A small drone is switched on by a button in its underside. Design that button. Heights run inward from the outer skin, on the button's axis.

- The skin is 1 mm thick and has a round hole of 7.25 mm.
- Behind it, from 1 to 4 mm, stands a round guide of 9.25 mm bore. Its wall has one slot, 2.2 mm wide, open inward and reaching 6.7 mm from the axis.
- A tactile switch faces the button. Its plunger is 2 mm across, with its tip at 7.5 mm. It needs 1.6 N and moves 0.25 mm.
- At rest the button is flush with the skin and can't fall out. It must not touch the switch, even when heights are 0.2 mm out.
- A status lamp beside the switch must show through the button.
- It is fitted from inside, without fasteners.
- 100,000 a year.

The lamp decides the material: clear PC, injection moulded in a polished tool, makes the button its own light guide.

The face is 7 mm across, which leaves 0.12 mm all round in the skin's hole. Behind it a 9 mm collar rests on the inside of the skin, so the button drops in from within and can't fall out. The collar is 2.4 mm long and runs in the guide, which keeps the button from tilting. From 2 mm inward it is a hollow ring with a wall of about 1 mm, so that the ring doesn't sink the visible face.

The face fills through a neck of only 1 mm at the collar, and about 1.2 mm is the most that such a face hides. Left 2 mm thick, with a solid 2.6 mm stub on it, it would be 0.8 mm over that and likely to sink in the middle. So it is cored from within to 1.1 mm thick, out to 2.5 mm from the axis. The rim left round the core is 1 mm wide and joins the face to the collar; in the corner where rim and face meet, the plastic is 1.2 mm through. The stub has a 1.2 mm hole from its tip down to the same depth, which leaves it a wall of 0.5 to 0.7 mm, and its tip still meets the 2 mm plunger all round.

The central stub, tapering from 2.4 to 2.2 mm, ends at 7.2 mm. That leaves 0.3 mm before the switch, more than the 0.2 mm of error. A full press is then 0.3 + 0.25 = 0.55 mm, and the collar stays inside the guide.

A key 1.8 mm wide reaches 5.7 mm from the axis into the guide's slot. The mould is gated at its tip, where the gate's mark rubs on nothing.

The model, in build123d:

```python
"""Power button. Clear, so that it is the status lamp's light guide too."""

import math
from build123d import *

ADD = Mode.ADD
DRAFT = 0.7
WALL = 1.0
BELLY_Z = 5
BOARD_Z = 15
BUTTON_D = 7
BUTTON_FACE_T = 1.1  # the face is cored to this, and the stub is hollow down to it, so that the middle doesn't sink
BUTTON_PLAY = 0.3
SWITCH = (4.2, 3.2, 1.6, 2.5)
BUTTON_KEY = (5.7, 1.8)  # reach and width of the key that runs in a slot of the button's guide


def outline(corners, inset=0.0, z=0.0, least=0.25):
    """A face at height z through corners (x, y, radius), drawn in by inset; round corners keep the least radius."""
    if sum(a[0] * b[1] - b[0] * a[1] for a, b in zip(corners, corners[1:] + corners[:1])) < 0:
        corners = corners[::-1]
    points, arcs, edges = [Vector(x, y, z) for x, y, _ in corners], [], []
    for before, at, after, (_, _, radius) in zip(points[-1:] + points, points, points[1:] + points[:1], corners):
        a, b = (at - before).normalized(), (after - at).normalized()
        turn = math.atan2(a.cross(b).Z, a.dot(b))
        tip = at + Vector(-a.Y - b.Y, a.X + b.X) * (inset / (1 + a.dot(b)))
        r = max(radius - math.copysign(1, turn) * inset, min(radius, least)) if radius else 0
        reach = r * math.tan(abs(turn) / 2)
        arcs.append((tip - a * reach, tip + (b - a).normalized() * (r / math.cos(turn / 2) - r) if r else None, tip + b * reach))
    for (start, middle, end), following in zip(arcs, arcs[1:] + arcs[:1]):
        if middle is not None:
            edges.append(Edge.make_three_point_arc(start, middle, end))
        if (following[0] - end).length > 1e-5:
            edges.append(Edge.make_line(end, following[0]))
    return Face(Wire(edges))


def rect(x, y, wide, long, r=0.0):
    return [(x + i * wide / 2, y + j * long / 2, r) for i, j in ((-1, -1), (1, -1), (1, 1), (-1, 1))]


def lean(height, draft=DRAFT):
    return abs(height) * math.tan(math.radians(draft))


def prism(corners, z0, z1, mode=ADD, inset=0.0, draft=DRAFT, on=Plane.XY, least=0.25):
    """A drafted extrusion: the outline holds at z0 and draws in toward z1."""
    if not draft:
        return extrude(on * outline(corners, inset, min(z0, z1), least), abs(z1 - z0), dir=on.z_dir, mode=mode)
    return loft([on * outline(corners, inset, z0, least), on * outline(corners, inset + lean(z1 - z0, draft), z1, least)], ruled=True, mode=mode)


def turned(points, mode=ADD):
    """A half section (radius, z) revolved about z."""
    return revolve(Plane.XZ * outline([(*p, 0)[:3] for p in points]), Axis.Z, mode=mode)


top = BOARD_Z - SWITCH[3] - BUTTON_PLAY - BELLY_Z
with BuildPart() as part:
    turned([(0, 0), (BUTTON_D / 2, 0, 0.4), (BUTTON_D / 2, WALL), (BUTTON_D / 2 + 1, WALL), (BUTTON_D / 2 + 1, 3.4), (BUTTON_D / 2, 3.4),
            (BUTTON_D / 2 - 0.1, 2), (2.6, 2), (2.5, BUTTON_FACE_T), (1.18, BUTTON_FACE_T), (1.1, top),
            (0.6, top), (0.52, BUTTON_FACE_T), (0, BUTTON_FACE_T)])
    prism(rect(BUTTON_KEY[0] - 0.8, 0, 1.6, BUTTON_KEY[1]), WALL, 2.2, draft=0)

result = part.part
```
